- The sole of a walking toy's leg: it must grip smooth floors and not scratch them.
- Datum: centre of the leg's lower end face, with x pointing down.
- The leg end is about 12 x 12 mm, with a 5.1 mm hole through a 1.5 mm wall. The leg is made in two halves that close round the hole from the sides.
- Inside the wall there is room 9 mm across and 5 mm high.
- The floor lies 2.7 mm below the leg's end when the robot stands with all its feet level.
- Load: about 3 N in walking, 30 N when a child leans on the leg. The foot lands and lifts twice a second, and tilts by some 5° each way.
- A child must not be able to pull it off easily.
- 360,000 a year.

Grip on smooth floors calls for a soft material. TPE gives it and can be injection-moulded in a short cycle, which suits 360,000 a year.

Since the leg closes from the sides, the foot needs no glue and no stretching over a barb. A 5 mm neck fills the hole, and a 6.4 mm head inside the wall keeps the foot from being pulled out. The neck is 1.65 mm long for a 1.5 mm wall, so the halves close without pinching it.

The sole is 10.5 mm across, just inside the leg's end, and 2.65 mm high to reach the floor. Pressed flat at 30 N, it rests on the 8.7 mm circle inside its rounded edge and carries 30 / 60 mm² = 0.5 MPa, which TPE bears easily. Its underside rises 0.5 mm from the centre to a rounded edge, so that it rolls rather than catches as the leg tilts.

CAD program (CadQuery, mm):

```python
"""Foot. x points down from the shin's end."""

import cadquery as cq

FOOT_D = 10.5
FOOT_HIGH = 2.65

r = FOOT_D / 2
profile = [(-3.1, 0), (-3, 3.2), (-1.7, 3.2), (-1.65, 2.5), (0, 2.5), (0.05, r), (FOOT_HIGH - 0.6, r), (FOOT_HIGH, 0)]

foot = cq.Workplane("XY").polyline(profile).close().revolve(360, (0, 0, 0), (1, 0, 0))
# the rims of the head and of the foot's upper side
foot = foot.edges("%CIRCLE").edges("<<X[-1] or >>X[-2]").fillet(0.4)
# the rim of the sole
foot = foot.edges("%CIRCLE").edges(">>X[-1]").fillet(1.0087)

result = foot
```
